The top of our tree-harvesting tool needs a deck that carries three rib servos and a funnel of six tubes around the stem.

All positions are from the stem's axis. Trunks up to 220 mm must pass freely. The deck rests on four posts, each with an M8 screw through it, at (−160, ±85) and (176, ±44) mm. The funnel's aluminium tubes are 25 mm across and stand on the top face at 142 mm radius, at 30° and every 60° after. They lean outward by 22.3°, and each can bring a bending moment of 63 Nm.

The servos sit on top at 60°, 180° and 300°. In a frame turned to each angle, a servo covers x 140 to 204 and y 5 to 53, with M5 screws from below at (150, 29) and (194, 29). Each rib drive peaks at 20 Nm. Outdoor use in snow; 12 a year.

Everything lies in one plane, so a flat plate does it: 8 mm 6061, laser cut, with its edges broken on a router. 6061 also welds to the aluminium funnel tubes, and deck and tubes are painted together afterwards.

The base is a ring, 336 mm outside with a 228 mm hole, which leaves a 220 mm trunk 4 mm all round. The ring is 54 mm wide. A leaning 25 mm tube has a foot 27 mm long, so at 142 mm radius there is more than 12 mm of plate on either side for the weld.

The tubes' 63 Nm set the thickness. When a tube is pushed sideways, the ring takes half of that on each side of the foot, 31.5 Nm. On a section of 54 × 5 mm that would make 140 MPa; beside a weld, 6061-T6 yields at about 115 MPa. The 8 mm plate brings the stress down to 55 MPa, and weighs 0.5 kg more than one of 5 mm. Servos and funnel stand 3 mm higher on it, where nothing is in their way.

The screws suit the 8 mm. Those through the posts are M8 × 120, as they clamp 103 mm and their lock nuts take another 9 mm. The servos' are M5 × 16 with a 1 mm washer under the head: 7 mm of thread enters the servo, whose holes are 8 mm deep, so the screw clamps before it bottoms.

Material is added only where something stands outside the ring. Three 76 mm square pads support the servos' full footprints. Four lugs, 36 mm wide, reach out to the posts and leave 13.5 mm around each 9 mm hole. The servo holes are 5.5 mm.

The part in FreeCAD (millimetres):

```python
"""Rib deck."""

import math
import FreeCAD as App
import Part
from FreeCAD import Vector


def sin(a):
    return math.sin(math.radians(a))


def cos(a):
    return math.cos(math.radians(a))


CLEAR = {3: 3.4, 4: 4.5, 5: 5.5, 6: 6.6, 8: 9, 10: 11}  # ISO 273, medium
UP = Vector(0, 0, 1)
PASSAGE = 228
RIB_DECK_T, RIB_DECK_R = 8, 168  # so thick for the bending moment of the funnel's tubes
RIB_ANGLES = (60, 180, 300)
RIB_SERVO_SCREWS = [(150, 29), (194, 29)]
JAW_PIVOT = (-160, 85)
DECK_POSTS = [(176, 44), (176, -44)]


def swung(points, angles):
    """Points of the plan, repeated about the middle."""
    return [(x * cos(a) - y * sin(a), x * sin(a) + y * cos(a)) for a in angles for x, y in points]


def rounds(points, d):
    """Cylinders through the deck."""
    return [Part.makeCylinder(d / 2, RIB_DECK_T + 2, Vector(x, y, -1)) for x, y in points]


def pad(angle):
    """Rounded square that carries a rib."""
    box = Part.makeBox(76, 76, RIB_DECK_T, Vector(170 - 38, 20 - 38, 0))
    box = box.makeFillet(10, [e for e in box.Edges if e.BoundBox.ZLength > RIB_DECK_T / 2])
    return box.rotated(Vector(), UP, angle)


def lug(x, y, width):
    """Slot-shaped lug that points outwards and ends round the point."""
    end = math.hypot(x, y)
    start, r = 0.8 * end, width / 2
    outline = Part.Wire([
        Part.LineSegment(Vector(start, -r, 0), Vector(end, -r, 0)).toShape(),
        Part.Arc(Vector(end, -r, 0), Vector(end + r, 0, 0), Vector(end, r, 0)).toShape(),
        Part.LineSegment(Vector(end, r, 0), Vector(start, r, 0)).toShape(),
        Part.Arc(Vector(start, r, 0), Vector(start - r, 0, 0), Vector(start, -r, 0)).toShape(),
    ])
    solid = Part.Face(outline).extrude(UP * RIB_DECK_T)
    return solid.rotated(Vector(), UP, math.degrees(math.atan2(y, x)))


JAW_PIVOTS = [JAW_PIVOT, (JAW_PIVOT[0], -JAW_PIVOT[1])]

# the disc's seam is turned into the pad at 180 degrees
disc = Part.makeCylinder(RIB_DECK_R, RIB_DECK_T).rotated(Vector(), UP, 180)
pads = [pad(angle) for angle in RIB_ANGLES]
lugs = [lug(x, y, 36) for x, y in JAW_PIVOTS + DECK_POSTS]
deck = disc.multiFuse(pads + lugs).removeSplitter()

holes = rounds([(0, 0)], PASSAGE)
holes += rounds(JAW_PIVOTS + DECK_POSTS, CLEAR[8])
holes += rounds(swung(RIB_SERVO_SCREWS, RIB_ANGLES), CLEAR[5])

result = deck.cut(holes).removeSplitter()
Part.show(result)
```
